- Stops a turning turret while a fin leans back; frees it when the fin stands up.
- Datum: fin axis, level; y from the robot's middle plane.
- Shaft: 6 mm, starts at y = 70, with an M3 thread. Its flat, 2.3 mm from its centre and 5.8 mm long, faces up when the fin is at rest. A bearing face stands at y = 76.
- The turret's upright axis is 19 mm behind the fin axis. Its roller, 7 mm across, comes past rearward, level with the fin axis, at radius 60.15 to 65.15 mm; the arm holding it reaches radius 60 mm, its pin's head 66.3 mm.
- The roller pushes with 1 N, in blows up to 20 N. It must itself lean the fin 20° rearward, then be held while the lean exceeds 15°.
- The float rights the fin with only 20 N mm × sin(lean).
- With the fin at rest, 68° from upright, the roller passes freely.
- Sandy pool water, no grease; 30,000 a year.

The float has little force to spare: 5.2 N mm at 15°. On a plain stop 23 mm out, a roller jammed by sand and pressing with 1 N would take 4.6 N mm of that at a friction of 0.2; one that turns on its 2 mm pin would take 1.3 N mm. So the holding pallet slopes, and the roller helps to push the fin upright. A first pallet, from 9.5 to 15.5 mm out, acts as a ramp: the roller leans the fin by itself and drops on to the second, 21.7 to 24.6 mm out.

Both are bent ribs, 2.4 mm thick, standing 6 mm off a 2 mm plate. Their tips end at y = 61.2, which clears the turret's arm by about 1 mm. The hub has a D-shaped bore, so the pallets keep their angle to the fin, and the screw's head is sunk 1 mm into it. Acetal slides well when wet, and moulding repeats the curves exactly.

CAD program (OpenSCAD, mm):

```openscad
/*
Near pawl, on the robot's left side, drawn with the fin at rest.

The origin is on the fin axis in the robot's middle plane: X points to the rear, Y up, and Z outward, so Z is the brief's y.
*/

$fn = 96;

RIB_DRAFT = 0.6;
CLEAR = 3.4;  // hole that the screw passes through
FIN_UPRIGHT = 68;
FIN_SHAFT_D = 6;
FIN_SHAFT_Y = [70, 164];
FIN_FLAT = 2.3;
// the pallets' tips, the plate's faces, the hub's end
tip = 61.2;
face = 67.2;
back = 69.2;
hub = 75.6;
PALLET_T = 2.4;
PAWL_HUB_D = 11;
PALLETS = [[[9.5, -32], [11.5, -15], [15.5, 3]],
           [[24.6, 16], [23.4, 35], [21.7, 53]]];  // radius, lean
PAWL_SEAT = face + 1;  // of its screw's head
PAWL_PLATE = [[7, -135], [12.5, -50], [27.5, 11], [26.5, 36], [24.5, 58], [7, 115]];  // corners, given like the ribs' points
PLATE_R = 3;
eps = 0.01;

function polar(p) = p[0] * [cos(p[1] - FIN_UPRIGHT), sin(p[1] - FIN_UPRIGHT)];

// The centre of the circle through three points.
function centre(a, b, c) =
    let (p = b - a, q = c - a)
    a + [q[1] * (p * p) - p[1] * (q * q), p[0] * (q * q) - q[0] * (p * p)] / (2 * cross(p, q));

// A round boss: its diameter at z0, narrower at z1.
module peg(diameter, z0, z1, draft = RIB_DRAFT) {
    translate([0, 0, z0])
        cylinder(h = z1 - z0, d1 = diameter, d2 = diameter - 2 * (z1 - z0) * tan(draft));
}

// A round with one flat on its +Y side.
module d_peg(diameter, flat, z0, z1) {
    translate([0, 0, z0])
        linear_extrude(z1 - z0)
            difference() {
                circle(d = diameter);
                translate([-diameter, flat]) square([2 * diameter, diameter]);
            }
}

// Half the section of a pallet, rooted in the plate.
module half_section() {
    root = (PALLET_T + 0.07) / 2;
    end = (PALLET_T - 0.07) / 2;
    polygon([[0, tip], [end, tip], [root, face], [root, face + eps], [0, face + eps]]);
}

// A bent rib with round ends, thinner at its tip.
module pallet(points) {
    a = polar(points[0]);
    c = polar(points[2]);
    m = centre(a, polar(points[1]), c);
    start = atan2(a[1] - m[1], a[0] - m[0]);
    stop = atan2(c[1] - m[1], c[0] - m[0]);
    radius = norm(a - m);

    translate(m) {
        rotate(start)
            rotate_extrude(angle = stop - start, $fn = 360)
                translate([radius, 0]) {
                    half_section();
                    mirror([1, 0]) half_section();
                }
        for (angle = [start, stop])
            rotate(angle) translate([radius, 0]) rotate_extrude() half_section();
    }
}

difference() {
    union() {
        translate([0, 0, face])
            linear_extrude(back - face)
                offset(r = PLATE_R) offset(delta = -PLATE_R)
                    polygon([for (p = PAWL_PLATE) polar(p)]);
        for (points = PALLETS) pallet(points);
        peg(PAWL_HUB_D, face, hub);
    }
    d_peg(FIN_SHAFT_D + 0.02, FIN_FLAT, FIN_SHAFT_Y[0], hub + eps);
    peg(CLEAR, face - eps, hub + eps, draft = 0);
    peg(6.2, face - eps, PAWL_SEAT, draft = 0);
}
```
